We need the cab roof for a wooden toy car, 50,000 a year. Take the middle of the cab as datum.

It rests on four upright posts, 8 × 8 mm, centred 16 mm either side and 24 mm ahead and behind. Pupils glue it on by hand.

Requirements:
- Carry a palm pressing down with 50 N, spread over the roof.
- Leave the battery cells free to lift out upwards. Their nearest end is 32 mm ahead of the datum.
- Stay clear of a propeller that starts 36.5 mm behind the datum and rises above the roof.
- Keep within 45 mm either side.
- The deck below is planed pine, 44 mm wide and 4 mm thick. The roof should cost next to nothing.
- Indoor use, no weather.

Sharing the deck's 44 × 4 mm pine strip makes the roof one saw cut, provided that the strip is strong enough.

Along the grain, half the palm's load acts 15.5 mm from the middle and the posts stand at 24 mm: 25 × 8.5 / 117 = 1.8 MPa. Across the grain it is 25 × (16 − 11) / 165 = 0.8 MPa, against roughly 3 MPa for pine. Both hold. The same 50 N on a single point would give at least 2.4 MPa across the grain, which is close to splitting.

The length is 62 mm, or 31 mm each way. That leaves 1 mm to the path of the cells and 5.5 mm to the propeller. The roof overhangs the posts by 3 mm at the ends and 2 mm at the sides, so a post glued slightly out of place is still fully covered. The strip's long edges are eased by 0.3 mm for the hand.

CAD program (FreeCAD, mm):

```python
"""Roof, drawn standing on its front end: z runs to the rear along the grain, y points up, and the middle of the cab is at z = 31."""

import FreeCAD as App
import Part
from FreeCAD import Vector

PLANK_W = 44
PLANK_T = 4
ARRIS = 0.3  # the long edges of the planed strips are eased
ROOF_L = 62
width = PLANK_W
thickness = PLANK_T
length = ROOF_L

wood = Part.makeBox(width, thickness, length, Vector(-width / 2, -thickness / 2, 0))
long_edges = [e for e in wood.Edges if e.BoundBox.ZLength > length / 2]
wood = wood.makeFillet(ARRIS, long_edges)

result = wood
Part.show(result)
```
